Hip and knee of a toy robot's leg must stay rigid, yet a child has to be able to push them together and pull them apart by hand. One pin should do for both joints. Depths run from the face where it enters.

- Hip: a link 3.5 mm thick, then a leg piece of 2.5 mm.
- Knee: two leg pieces of 2.5 mm each.
- All have hexagon holes, 3 mm across flats.
- The joints carry 12 N mm at the hip and 20 N mm at the knee, reversing at each stroke.
- At the hip, a hull's side passes 5.9 mm in front of the entry face. Keep 1.5 mm of it free for play in the bearings.
- Pushing in should take no more than 30 N.
- Wet use. Two legs with two joints each, in 200,000 kits, make 800,000 a year.

A round pin would let the joint turn, so the shank is a hexagon, 2.96 mm across flats. At the knee, 20 N mm over 0.188 x 2.96³ = 4.9 mm³ gives 4 MPa of shear, which ABS carries easily. It is moulded lying in the parting face and gated on its head.

The two joints stack differently, 3.5 + 2.5 and 2.5 + 2.5 mm. The grip comes from low pads, 0.05 mm over the hole's size, at 1.3 and 4.2 mm. At both joints the first pads lie in the first piece and the second in the second. Pads 0.08 mm over would grip each piece with about 20 N, and both sets slide together at the end of the push. That would make about 40 N, 10 N over the limit. At 0.05 mm I expect about 40 x 0.05 / 0.08 = 25 N, half of it from each piece, which has to be tried. The shank is 7 mm long and goes right through either stack.

The head is 4.4 mm across, with a groove round it, and 4 mm long. That leaves 1.9 mm to the hull's side.

CAD program (OpenSCAD, mm):

```openscad
// Key pin. Its hexagon keeps hip and knee stiff under the leg's thrust.

$fn = 96;

LEAD_IN = 0.3;
HOLE = 3;
// a peg slides in its holes, and grips each by three low pads, with about 12.5 N
PEG_SLIDE = 0.04;
PEG_GRIP = 0.05;
PAD = 0.6;
PAD_RAMP = 0.7;
HEAD_D = 4.4;
HEAD_NECK = 3.6;
SHORT_PIN = 7;
KEY_HEAD = 4;  // at the hip it dips inside the hull's side
KEY_GRIPS = [1.3, 4.2];
eps = 0.01;

// A hexagon with its corners along x; flat: from its centre to a side.
module hexagon(flat) {
    circle(r = flat / cos(30), $fn = 6);
}

// Three low pads around z, centred on z = 0.
module pads(core, top) {
    intersection() {
        rotate_extrude()
            polygon([
                [core / 2, -PAD / 2 - PAD_RAMP],
                [core - 0.02, -PAD / 2 - PAD_RAMP],
                [top, -PAD / 2],
                [top, PAD / 2],
                [core - 0.02, PAD / 2 + PAD_RAMP],
                [core / 2, PAD / 2 + PAD_RAMP]
            ]);
        for (a = [90, 210, 330])
            rotate([0, 0, a])
                translate([core, 0, 0])
                    cube([core / 2, PAD, PAD + 2 * PAD_RAMP + 1], center = true);
    }
}

// A push-fit hexagonal peg along z for a hole of this size, with a lead-in at its tip.
// grips: where its pads stand.
module peg(hole, length, grips) {
    core = (hole - PEG_SLIDE) / 2;
    top = (hole + PEG_GRIP) / 2;

    hull() {
        translate([0, 0, -eps])
            linear_extrude(length - LEAD_IN + eps)
                hexagon(core);
        linear_extrude(length)
            hexagon(core - LEAD_IN);
    }
    for (z = grips)
        translate([0, 0, z])
            pads(core, top);
}

// The grooved head, below z = 0.
module pin_head(head) {
    r = HEAD_D / 2;
    neck = HEAD_NECK / 2;

    rotate_extrude()
        polygon([
            [0, -head],
            [0, 0],
            [r, 0],
            [r, -0.8],
            [neck, -1.1],
            [neck, -1.8],
            [r, -2.1],
            [r, -head + 0.4],
            [r - 0.4, -head]
        ]);
}

// The pin lies along x.
rotate([90, 0, 90]) {
    pin_head(KEY_HEAD);
    peg(HOLE, SHORT_PIN, KEY_GRIPS);
}
```
